Needed: the mount between a robot's mast and its screen housing, 600 a year.

The mast is a steel U of 1.5 mm sheet, 147 mm wide inside and open to the rear. Its side walls are cut off at a slope, 25° from upright, and the housing's flat back leans on those edges. Your part sits between the walls, directly behind the housing.

Measure up the slope from the housing's lower edge, on the mast's centre line. The housing has four 4.5 mm holes for M4 screws, 55 mm to each side, at 22 and 78 mm. The screws go in from the housing's inside, and nobody can hold a nut behind. Cables pass through a 74 × 54 mm window in the housing, centred at 50 mm. The mast gives you room on the slope from 6 to 87 mm. Its walls' edges bear the housing up to 99 mm.

Someone may press with 100 N on the housing's top edge, at 160 mm. The joint to the mast is permanent.

The plate must be its own nut, so its thickness follows from the thread: 4 mm of S235 gives an M4 thread nearly six turns. It is laser cut, tapped and welded between the mast's walls.

At 147 × 78 mm it fills the width and nearly all of the slope on offer, which gives long welds. The window is 76 × 56 mm with 8 mm corners, 1 mm larger all round than the housing's. That alone would keep the steel edge only from cables that pass nearly straight through. They rise from the mast below, and a taut one meets the window's lower rear edge first. So the window's rear edge is rounded to 1 mm all round before the plate is welded in, with its rounded side to the rear. The window leaves 35 mm of plate on each side, where the four threads sit.

A push of 100 N on the housing's top edge levers it about the upper ends of the mast's walls, at 99 mm. The two lower screws then pull with 100 × 61/77 = 79 N together, or 40 N each. That bends the plate between screw and wall, about 18 mm, by only some 9 MPa. Stiffness and thread, not strength, set this part.

The part in build123d (millimetres):

```python
"""Head plate."""

from build123d import *

SIDES = (-1, 1)
THICK = 4
THIN = 1.5


def corners(dx, dy, about=(0, 0)):
    return [(about[0] + i * dx / 2, about[1] + j * dy / 2) for j in SIDES for i in SIDES]


MAST_W = 150
HEAD_PLATE_V, HEAD_WINDOW, HEAD_WINDOW_V = (8, 86), (76, 56), 50
HEAD_BOLTS = corners(110, 56, (0, HEAD_WINDOW_V))
WINDOW_EDGE_R = 1  # taut cables bear on the window's rear edge

low, high = HEAD_PLATE_V
with BuildPart() as plate:
    with BuildSketch():
        with Locations((0, (low + high) / 2)):
            Rectangle(MAST_W - 2 * THIN, high - low)
        with Locations((0, HEAD_WINDOW_V)):
            RectangleRounded(*HEAD_WINDOW, 8, mode=Mode.SUBTRACT)
        with Locations(HEAD_BOLTS):
            Circle(4 / 2, mode=Mode.SUBTRACT)
    extrude(amount=THICK)
    rear_edges = plate.edges().group_by(Axis.Z)[0]  # the housing leans on the other face
    across = HEAD_WINDOW[0] / 2 + 1
    fillet(rear_edges.filter_by_position(Axis.X, -across, across).filter_by_position(Axis.Y, low + 1, high - 1), WINDOW_EDGE_R)

result = plate.part
```
